A rubber wiper closes each end of a linear carriage. Rubber alone would creep under the fixing screws, so it needs a stiff backing, to which it will be bonded. Heights are from the bed, widths from the rail's centre.

- Behind it: a plastic cap 39.5 mm wide, 3.65 to 13.75 mm high. Wire hooks in its face, 6.5 mm high and up to 17.2 mm from centre, must be kept covered.
- Two M2 screws at ±15 mm, 10.8 mm high, heads 4 mm wide, tightened to 0.08 N m.
- An oil spout 2.5 mm in diameter passes through at centre, 11.2 mm high.
- The rail, 24 mm wide and 8.5 mm high, passes without contact. Its side grooves fit 2.381 mm balls centred at ±12.2 mm, 6.5 mm high; the wiper needs backing there too.
- Rubber must wrap the outer edge.
- Humid air.
- 200,000 a year.

The screws each clamp with about 0.08 / (0.2 × 0.002) = 200 N. A flat sheet spreads that over the plastic and keeps it off the rubber. I choose 0.6 mm stainless 304 for the humid air, pierced and blanked in a two-station die.

The outline is 0.4 mm inside the cap's widest, which leaves room for a rubber rim while still covering the wire hooks. The rail opening stands 0.35 mm clear all round, with a rounded nose reaching into each ball groove to back the wiper.

Screw holes are 2.2 mm. The spout's hole is 2.6 mm and leaves bridges of 0.85 mm above and 1.05 mm below. Both exceed 1.2 sheet thicknesses, or 0.72 mm, so the punch doesn't tear them.

The part in build123d (millimetres):

```python
"""Seal plate. Steel backing in the seal, on which the screw heads bear

Drawn lying flat: x runs across from the rail's centre, y up from the bed and z away from the carriage's body.
"""

from build123d import *

RAIL_W = 24
RAIL_H = 8.5
RAIL_CHAMFER = 0.4
BALL_Z = 6.5
BALL_D, BALL_Y = 2.381, 12.2  # 3/32 inch balls, picked from grades of +-0.015 to suit the gauged rail and body, for zero preload
BODY_W = 40
HEIGHT = 14
BODY_Z = 3.4
SCREW_Y, SCREW_Z = 15, 10.8
SCREW_HOLE = 2.2
SCREWS = [(-SCREW_Y, SCREW_Z), (SCREW_Y, SCREW_Z)]
CAP_INSET = 0.25
CAP_CHAMFER = 0.6
OIL_Z = 11.2
PLATE_T, PLATE_INSET, PLATE_GAP, SPOUT_HOLE = 0.6, 0.4, 0.35, 2.6
ABOVE = (Align.CENTER, Align.MIN)


def end_outline(inset):
    """Outline of cap, plate and seal, set in from the body's ground faces."""
    with BuildSketch() as outline:
        with Locations((0, BODY_Z + inset)):
            Rectangle(BODY_W - 2 * inset, HEIGHT - BODY_Z - 2 * inset, align=ABOVE)
        chamfer(outline.vertices(), CAP_CHAMFER)
    return outline.sketch


def round_rail(gap):
    """The rail's outline without its raceways, a gap further out."""
    with BuildSketch() as outline:
        Rectangle(RAIL_W + 2 * gap, RAIL_H + gap, align=ABOVE)
        chamfer(outline.vertices().group_by(Axis.Y)[-1], RAIL_CHAMFER + gap / 2)
    return outline.sketch


def rail_window(gap, groove_gap):
    """Opening for the rail, with a nose into each raceway."""
    with BuildSketch() as window:
        add(round_rail(gap))
        with Locations((-BALL_Y, BALL_Z), (BALL_Y, BALL_Z)):
            Circle(BALL_D / 2 - groove_gap, mode=Mode.SUBTRACT)
    return window.sketch


with BuildPart() as plate:
    with BuildSketch():
        add(end_outline(CAP_INSET + PLATE_INSET))
        add(rail_window(PLATE_GAP, PLATE_GAP), mode=Mode.SUBTRACT)
        with Locations((0, OIL_Z)):
            Circle(SPOUT_HOLE / 2, mode=Mode.SUBTRACT)
        with Locations(*SCREWS):
            Circle(SCREW_HOLE / 2, mode=Mode.SUBTRACT)
    extrude(amount=PLATE_T)

result = plate.part
```
